Design the loose middle gear of a three-gear train in a robot wrist. Two such trains make 800 gears a year.

It meshes on opposite sides with two gears of 44 teeth, module 2.5, 20 mm wide, whose shafts are 220 mm apart. It turns on a fixed 20 mm post midway between them, on a 6204 ball bearing (20 x 47 x 14 mm). The post is ground 0.015 mm over the bearing's bore.

Heights count from the floor of the gear room. The neighbours' teeth lie from 4 to 24 mm, the bearing from 7 to 21 mm, and nothing may stand above 25 mm. The gear passes up to 62 Nm at up to 3,230 rpm, both ways, in oil. Teeth can be hobbed and hardened here, not ground. The bearing must keep its running play.

The centres leave 110 mm for the pitch diameter, so the gear gets 44 teeth of module 2.5 too, 20 mm wide to match its neighbours. Both meshes push it the same way: 2 x 62 / 0.055 = 2.3 kN, which a 6204 carries easily.

Each tooth is loaded on both flanks in every turn, so the gear is case-hardened 16MnCr5, turned and hobbed from a solid disc. With 28 mm of metal between bore and tooth roots, the ring stays round under the bearing.

A lip 3 mm thick, open to 41 mm, stops the bearing's outer ring at its proper height. Above it the bore is ground after hardening to 0.015 mm under 47. That holds the ring, but it takes about 0.013 mm of the bearing's play, and the tight post takes 0.012 mm more. A 6204 of normal play has only 0.005 to 0.020 mm, so it would run with none. The bearing is therefore ordered as a 6204 with C5 play, 0.028 to 0.048 mm, which leaves 0.003 to 0.023 mm; a tighter fit would squeeze that out too. No keyway is needed, since no torque reaches the post.

The part in build123d (millimetres):

```python
"""Idler gear. z = 0 is its lower face, 4 mm above the floor of the gear room."""

import math
from dataclasses import dataclass
from build123d import *

CUT = Mode.SUBTRACT
LEAD = 0.5  # lead-in chamfer
TIGHT = 0.015  # a press seat's shaft over its bore
RELIEF = 6  # width of a rounded thread relief


def polar(radius, angle):
    return radius * math.cos(math.radians(angle)), radius * math.sin(math.radians(angle))


def machine(*features):
    """Cuts holes, seats and flats from the piece that is being built."""
    for feature in features:
        tool = feature.tool()
        with Locations(feature.face), Locations(*feature.spots):
            add(tool, mode=CUT)


@dataclass
class Round:
    """A turned piece along z. Steps are (diameter, to z), or (diameter, to z, diameter there) for a cone."""
    start: float
    outer: tuple
    inner: tuple = ()
    grooves: tuple = ()  # diameter, from, to
    threads: tuple = ()  # diameter, from the tip, to the relief, pitch
    reliefs: tuple = ()  # full-radius grooves: diameter, middle

    @property
    def end(self):
        return self.outer[-1][1]

    def contour(self, inside=False):
        steps, way = (self.inner or ((0, self.end),), -1) if inside else (self.outer, 1)
        points, z = [], self.start
        for k, (d, to, *cone) in enumerate(steps):
            before = way * (d - steps[k - 1][-1 if len(steps[k - 1]) > 2 else 0]) if k else 9
            after = way * ((cone or [d])[0] - steps[k + 1][0]) if k + 1 < len(steps) else 9
            r, sharp = d / 2, bool(cone) or not d
            points += [(r, z)] if sharp or before <= 2 * LEAD else [(r - way * LEAD, z), (r, z + LEAD)]
            points += [((cone or [d])[0] / 2, to)] if sharp or after <= 2 * LEAD else [(r, to - LEAD), (r - way * LEAD, to)]
            z = to
        return list(dict.fromkeys(points))

    def section(self):
        with BuildSketch(Plane.XZ) as half:
            Polygon(*self.contour(), *self.contour(True)[::-1], align=None)
            for d, z0, z1 in self.grooves:
                with Locations((d / 2, z0)):
                    Rectangle(d, z1 - z0, align=Align.MIN, mode=CUT)
            for d, z in self.reliefs:
                with Locations((d, z)):
                    SlotOverall(d, RELIEF, mode=CUT)
        return half.sketch


@dataclass
class Gear:
    """Involute teeth of 20 degrees, one of them on +x."""
    module: float
    teeth: int
    width: float
    backlash: float = 0.15

    @property
    def radius(self):
        return self.module * self.teeth / 2

    @property
    def outside(self):
        return self.module * (self.teeth + 2)

    def outline(self):
        pressure = math.radians(20)
        base, root, tip = self.radius * math.cos(pressure), self.radius - 1.25 * self.module, self.outside / 2

        def flank(r, tooth, way):
            roll = math.acos(min(1, base / r))
            half = (math.pi * self.module / 2 - self.backlash) / (2 * self.radius) + math.tan(pressure) - pressure - math.tan(roll) + roll
            return polar(r, 360 * tooth / self.teeth + way * math.degrees(half))

        radii = [root + (tip - root) * k / 5 for k in range(6)]
        edges = []
        for k in range(self.teeth):
            edges += [Edge.make_spline([Vector(flank(r, k, -1)) for r in radii]), Edge.make_line(flank(tip, k, -1), flank(tip, k, 1)),
                      Edge.make_spline([Vector(flank(r, k, 1)) for r in radii[::-1]]), Edge.make_line(flank(root, k, 1), flank(root, k + 1, -1))]
        return Face(Wire(edges))


CHEEK_GEAR = Gear(2.5, 44, 20)
IDLER_BLANK = Round(0, ((CHEEK_GEAR.outside, CHEEK_GEAR.width),), ((41, 3), (47 - TIGHT, CHEEK_GEAR.width)))  # N6, for a 6204 with C5 play: tighter would take that too
blank = IDLER_BLANK
gear = CHEEK_GEAR
key = None
cuts = ()
keys = 1

with BuildPart() as wheel:
    revolve(blank.section(), Axis.Z)
    with BuildSketch():
        Circle(gear.outside / 2 + 1)
        add(gear.outline(), mode=CUT)
    extrude(amount=gear.width, mode=CUT)
    if key:
        key.way(blank.inner[0][0], blank.start, blank.end, keys)
    machine(*cuts)

result = wheel.part
```
